A relay lens images a 5 W tungsten filament into the beam of a spectrophotometer; this part (1,000 a year) holds the lens and closes the end of the lamp house. It enters a 21 mm bore in an aluminium casting and is held by two M3 threads in the end face, one 10 mm right of and 10 mm above the axis, the other 10 mm left and below; inward from that face, the filament lies on the axis at 14.5 mm, the lens's flat face at 22.5 mm and another bulb at 37.5 mm. The lens is 12.7 mm across, 1.6 mm thick at its edge and 7.5 mm in the middle, under an SM05 ring (13.6 mm thread, 0.635 mm pitch), and the tungsten lamp enters horizontally from one side: a 12.5 mm stem ending 7 mm before the axis, and a 9 mm capsule reaching 12 mm past it.

Lens and filament must stand 8 mm apart on one axis without focusing. I turn the tube from 6061-T6, which grows with the casting and passes the lamp's heat to it. Lens seat, outside and flange come from one chucking, and the flange on the end face sets the lens at 22.5 mm. The outside, 20.95 mm, has 0.05 mm of play in the bore. The flange is 34 mm across, just enough for the M3 heads: 14.1 + 2.8 = 16.9 mm from the axis. A 13.5 mm cross hole leaves 0.5 mm round the lamp's stem and 1.25 mm of metal under the lens's ledge. It passes through both walls, because the capsule reaches 12 mm past the axis and the tube only 10.5. With the screws opposite each other, the tube therefore fits either way round. Beyond the cross hole it is solid and closes the house.

CAD program (build123d, mm):

```python
"""Relay tube. Its flange sets the lens and closes the lamp house; the tungsten lamp stands in its cross hole.

Z = 0 is the lens's flat face, 22.5 inward from the casting's end face; +Z points further inward, -Y up, and the cross hole runs along X.
house_end, relay_x and vis_x are places along the axis, counted outward from a zero inside the instrument; only their differences matter here.
"""

from build123d import *

clear_m3 = 3.4
tube_bore = 21
house_end = 161.5
vis_x = 147
vis_bore = 14
lens_seat = 12.9
lens_clear = 11
sm05 = 13.6
relay_x = 139
tube_nose, tube_flange, tube_flange_d, tube_play, thread_l = 7, 4, 34, 0.05, 3.5
tube_screws = [(10, 10), (-10, -10)]
tube_l, bulb_at = house_end - relay_x, relay_x - vis_x


def outline(*corners):
    """A polygon through (x, y) or (x, y, radius)."""
    with BuildSketch() as s:
        Polygon(*[c[:2] for c in corners], align=None)
        for x, y, r in (c for c in corners if c[2:] and c[2]):
            fillet(s.vertices().sort_by_distance((x, y, 0))[0], r)
    return s.sketch


def rod(plane, places, d, length, taper=0):
    with BuildPart() as p:
        with BuildSketch(plane):
            with Locations(*places):
                Circle(d / 2)
        extrude(amount=length, taper=taper)
    return p.part


def turned(*profile):
    with BuildPart() as p:
        with BuildSketch(Plane.XZ):
            add(outline(*profile))
        revolve(axis=Axis.Z)
    return p.part


def lens_mouth(nose):
    """From a mount's nose in to the ledge on which the lens lies."""
    return [(sm05 / 2, nose), (sm05 / 2, nose - thread_l), (lens_seat / 2, nose - thread_l), (lens_seat / 2, 0), (lens_clear / 2, 0)]


def tube_holes():
    return [(y, -z) for y, z in tube_screws]


r, flange, end = (tube_bore - tube_play) / 2, tube_flange_d / 2, -tube_l - tube_flange
with BuildPart() as p:
    add(turned(*lens_mouth(tube_nose), (lens_clear / 2, bulb_at), (0, bulb_at), (0, end), (flange - 0.3, end), (flange, end + 0.3), (flange, -tube_l),
               (r, -tube_l), (r, tube_nose - 0.5), (r - 0.5, tube_nose)))
    add([rod(Plane.YZ.offset(-r), [(0, bulb_at)], vis_bore - 0.5, 2 * r), rod(Plane.XY.offset(end), tube_holes(), clear_m3, tube_flange)], mode=Mode.SUBTRACT)

result = p.part
```
